This hood closes a robot's outer arm over its motors and belts, and keeps fingers out. Positions count forward from the elbow axis, heights from the frame's rim. The rim reaches from 52 mm behind to 424 mm ahead and is 128 mm wide, with a locating lip 4 mm high and 4 mm in. The tallest motor, 60 mm square, stands at 225 mm and is 110 mm high. A 20 mm shaft moves vertically at 375 mm; its 40 mm collar comes down to 61 mm, onto a turning 32 mm buffer. A steel panel at 127 mm carries sockets and a lamp, which stay reachable, and M4 nuts at 97 mm (19 mm to each side) and 198.5 mm (15 mm to each side). A conduit with a 49 mm wide fitting rises from it at 27 mm and stays connected when the hood comes off. 500 a year.

The hood carries no load but has a complicated form, so it is injection moulded in PC-ABS with 3 mm walls. All its faces open along one straight pull, and the mould parts at the rim. The wall fits outside the lip with about 1 mm of play.

Round the shaft a chimney rises to 95 mm above the rim. A cup 34 mm deep inside it takes the collar, and its 44 mm hole leaves only 6 mm round the buffer, too narrow for a finger. The cup itself is open, though, and the collar comes down to its floor and can crush a finger that lies there. The hood cannot bar the way that the collar itself comes, so it warns: a yellow sign for crushing of hands (ISO 7010 W024), 25 mm high, is stuck on the roof just behind the cup, where the roof is nearly flat.

Over the panel the roof sinks into a well with a 2.5 mm floor. Four 7.5 mm holes take shoulder screws that tighten on the steel, so that the plastic is held but not squeezed. The shoulders are 2.5 mm long, just the floor's thickness, and under them a full floor that comes out 0.1 mm thicker would be squeezed. So the floor is thinned to 2.3 mm under the 10 mm screw heads, in recesses 11 mm wide, which leaves 0.2 mm of play. Toward the elbow the floor is open 52.6 mm wide, enough for the conduit's fitting to pass as the hood slides off.

CAD program (CadQuery, mm):

```python
"""Cover. The elbow axis is at x = 0, y = 0 and forward is -x; the frame's rim is at z = 282."""

import math
from itertools import accumulate
import cadquery as cq


def pairs(spots):
    """Spots on both sides of the middle plane."""
    return [(x, s * y) for x, y in spots for s in (1, -1)]


def slope(degrees):
    return math.tan(math.radians(degrees))


OUTER = 375
ARM_FRONT, ARM_REAR, ARM_HALF, ARM_WIDEST, ARM_SIDE_R = -424, 52, 64, -130, 2000
SEAM = 282
PAD_TOP = 286
NOSE, TAIL = (22, 0.9), (68, 0.55)  # length and fullness of the two ends
COVER_WALL, WELL_FLOOR = 3, 2.5
COVER_ROWS = [  # front and its height, rear and its height, inset of the side, length and fullness of the nose
    (ARM_FRONT, SEAM, ARM_REAR, SEAM, 0, *NOSE), (-423, 300, 50.6, 302, 0.7, 23, 0.9), (-420, 316, 48.8, 320, 1.6, 26, 0.86),
    (-412, 328, 47, 334, 2.6, 32, 0.8), (-387, 348, 44, 355, 4.2, 46, 0.74), (-352, 369, 40, 377, 6.5, 62, 0.7),
    (-317, 384, 36.5, 393, 9, 72, 0.68), (-272, 398, 31.5, 407, 12.5, 68, 0.7), (-237, 409, 23, 418, 19, 50, 0.74), (-210, 417.5, 6, 425, 30, 22, 0.85)]
TURRET_TOP, TURRET_FRONT, TURRET_REAR, TURRET_HALF, TURRET_DRAFT, TURRET_BLEND = 377, -412, -343, 30, 2.5, 4
CUP_FLOOR, CUP_RIM = 343, 2.3  # keeps fingers from the belts; a sign on the roof behind it warns of the collar
WELL_FRONT = -205
WELL_REAR = -17
WELL_HALF = 27.5
COLLAR_D = 40
PILLAR_L = 120
PANEL_Z, PANEL_T = PAD_TOP + PILLAR_L, 3  # it takes the pull of the conduit
PANEL_TOP = PANEL_Z + PANEL_T
COVER_SCREWS, WELL_WINDOW, TAB_W = [(-97, 19), (-198.5, 15)], (-191, 21.5), 13
COVER_HOLE = 7.5
HEAD_RECESS_D, HEAD_FLOOR = 11, 2.3  # the floor is thinner under the screws' heads, so that their 2.5 mm shoulders leave it play
PASSAGE_HALF = WELL_HALF - 1.2  # behind the tabs the well is open: with the arm straight and the quill down, less its upper collar, the cover lifts 20 and slides off along the conduit


def level(z):
    return cq.Workplane("XY", origin=(0, 0, z))


def drafted(plan, z0, z1, degrees):
    """A solid from plan(inset) at z0, drawn in by the draft toward z1."""
    wires = [plan(inset).wires().val().moved(cq.Location((0, 0, z))) for inset, z in ((0, z0), (abs(z1 - z0) * slope(degrees), z1))]
    return cq.Workplane(obj=cq.Solid.makeLoft(wires, True))


def ring(front, rear, half, height, nose, tail, stations=()):
    """A closed outline, symmetric about y = 0. half and height are functions of x; nose and tail give each end's length and fullness."""
    node = lambda x: cq.Vector(x, half(x), height(x))
    way = lambda x: (node(x + 1e-4) - node(x - 1e-4)) * (1 / 2e-4)

    def end(tip_x, x, full):
        tip, side = cq.Vector(tip_x, 0, height(tip_x)), node(x)
        corner = cq.Vector(tip_x, side.y + way(x).y * (tip_x - x), tip.z)
        return [tip, tip + (corner - tip) * full, side + way(x) * ((tip_x - x) * full), side]

    xs = [front + nose[0], *stations, rear - tail[0]]
    sides = [[node(a), node(a) + way(a) * ((b - a) / 3), node(b) - way(b) * ((b - a) / 3), node(b)] for a, b in zip(xs, xs[1:])]
    left = [end(front, xs[0], nose[1]), *sides, end(rear, xs[-1], tail[1])[::-1]]
    right = [[cq.Vector(p.x, -p.y, p.z) for p in curve[::-1]] for curve in left[::-1]]
    return cq.Wire.assembleEdges([cq.Edge.makeBezier(curve) for curve in left + right])


def even(rows, count):
    """Rows at even steps, on curves that pass through the given ones and never overshoot them."""
    steps = [math.dist(a[:5], b[:5]) ** 0.6 for a, b in zip(rows, rows[1:])]
    rates = [[(v - u) / h for u, v in zip(a, b)] for a, b, h in zip(rows, rows[1:], steps)]
    slopes = [rates[0], *([2 * p * q / (p + q) if p * q > 0 else 0 for p, q in zip(a, b)] for a, b in zip(rates, rates[1:])), rates[-1]]
    starts, out = [0, *accumulate(steps)], []
    for i in range(count):
        s = i * starts[-1] / (count - 1)
        k = max(j for j in range(len(steps)) if starts[j] <= s)
        t, h = (s - starts[k]) / steps[k], steps[k]
        out.append([(1 + 2 * t) * (1 - t) ** 2 * a + t * (1 - t) ** 2 * h * p + t * t * (3 - 2 * t) * b + t * t * (t - 1) * h * q
                    for a, b, p, q in zip(rows[k], rows[k + 1], slopes[k], slopes[k + 1])])
    return out


def arm_half(x):
    return ARM_HALF - (x - ARM_WIDEST) ** 2 / (2 * ARM_SIDE_R)


def cover_body(wall):
    """The cover's outer body, or with wall the room in it."""
    rows, rings = even(COVER_ROWS, 40), []
    for k, (front, z0, rear, z1, inset, nose, full) in enumerate(rows):
        a, b = rows[max(k - 1, 0)], rows[min(k + 1, len(rows) - 1)]
        ahead, behind, beside = (cq.Vector(b[i] - a[i], b[j] - a[j], 0).normalized() * wall for i, j in ((0, 1), (2, 3), (4, 3)))
        front, z0, rear, z1, inset = front + ahead.y, z0 - ahead.x, rear - behind.y, z1 + behind.x, inset + beside.y
        if k in (0, len(rows) - 1):
            z0, z1 = (z - wall * (1 if k else 0.3) for z in (rows[k][1], rows[k][3]))
        height = lambda x: z0 + (z1 - z0) * (x - front) / (rear - front)
        rings.append(ring(front, rear, lambda x: arm_half(x) - inset, height, (nose - 0.6 * ahead.y, full), (TAIL[0] - inset, TAIL[1])))
    return cq.Workplane(obj=cq.Solid.makeLoft(rings))


def turret_plan(inset):
    front, rear, half = TURRET_FRONT + inset, TURRET_REAR - inset, TURRET_HALF - inset
    corners = [(front, 7 - half), (rear, -half - 2), (rear, half + 2), (front, half - 7)]
    return (
        cq.Sketch()
        .polygon([*corners, corners[0]])
        .vertices(">X").fillet(26 - inset).reset()
        .vertices("<X").fillet(14 - inset).reset()
    )


def turret(wall, above=0):
    """The chimney round the quill, or with wall the room in it; above lets it run on past its top."""
    return drafted(lambda inset: turret_plan(inset + wall + above * slope(TURRET_DRAFT)), TURRET_TOP + above, 308, -TURRET_DRAFT)


def cup(wall):
    """The hollow in the chimney that the upper collar sinks into, or with wall the boss round it."""
    hollow = drafted(lambda inset: turret_plan(inset + CUP_RIM - wall), TURRET_TOP, CUP_FLOOR - wall, 0.7)
    return hollow.edges("<Z").fillet(1.2 + wall)


def well(wall):
    """The recess over the user panel, or with wall the boss round it."""
    def plan(inset):
        grow = wall - inset
        front, half = WELL_FRONT - grow, WELL_HALF + grow
        return (
            cq.Sketch()
            .segment((WELL_REAR, half), (front, half))
            .segment((front, -half))
            .segment((WELL_REAR, -half))
            .arc((WELL_REAR + half, 0), (WELL_REAR, half))
            .assemble()
            .vertices("<X").fillet(6 + grow).reset()
        )
    recess = drafted(plan, PANEL_TOP + (0 if wall else WELL_FLOOR), PANEL_TOP + 25, -2)
    return recess.edges("<Z").fillet(0.8 + wall)


def window():
    """The opening in the well's floor, with the two tabs for the screws."""
    (front, half), tab, neck = WELL_WINDOW, COVER_SCREWS[0][0], COVER_SCREWS[0][1] - TAB_W / 2
    side = [(front, half), (tab - TAB_W / 2, half), (tab - TAB_W / 2, neck), (tab + TAB_W / 2, neck), (tab + TAB_W / 2, PASSAGE_HALF), (WELL_REAR, PASSAGE_HALF)]
    return (
        level(PANEL_TOP)
        .polyline([(x, -y) for x, y in side])
        .threePointArc((WELL_REAR + PASSAGE_HALF, 0), side[-1])
        .polyline(side[-2::-1], includeCurrent=True)
        .close()
        .extrude(WELL_FLOOR)
        .edges("|Z").edges("not >X").fillet(3)
    )


def cover_outside():
    body, chimney = cover_body(0), turret(0, 3 * TURRET_BLEND)
    skins = [body.shells().val(), chimney.shells().val()]

    def in_both(edge):
        middle = cq.Vertex.makeVertex(*edge.positionAt(0.5).toTuple())
        return all(middle.distance(skin) < 0.01 for skin in skins)

    screws = pairs(COVER_SCREWS)
    return (
        body.union(chimney)
        .edges().filter(in_both).fillet(TURRET_BLEND)
        .cut(level(TURRET_TOP).placeSketch(turret_plan(-1.5 * TURRET_BLEND)).extrude(3 * TURRET_BLEND))
        .cut(well(0))
        .cut(cup(0))
        .cut(level(CUP_FLOOR - WELL_FLOOR).center(-OUTER, 0).circle((COLLAR_D + 4) / 2).extrude(WELL_FLOOR))
        .cut(window())
        .cut(level(PANEL_TOP).pushPoints(screws).circle(COVER_HOLE / 2).extrude(WELL_FLOOR))
        .cut(level(PANEL_TOP + HEAD_FLOOR).pushPoints(screws).circle(HEAD_RECESS_D / 2).extrude(WELL_FLOOR - HEAD_FLOOR))
    )


def cover_room():
    return cover_body(COVER_WALL).union(turret(COVER_WALL)).cut(well(WELL_FLOOR)).cut(cup(WELL_FLOOR))


result = cover_outside().cut(cover_room())
```
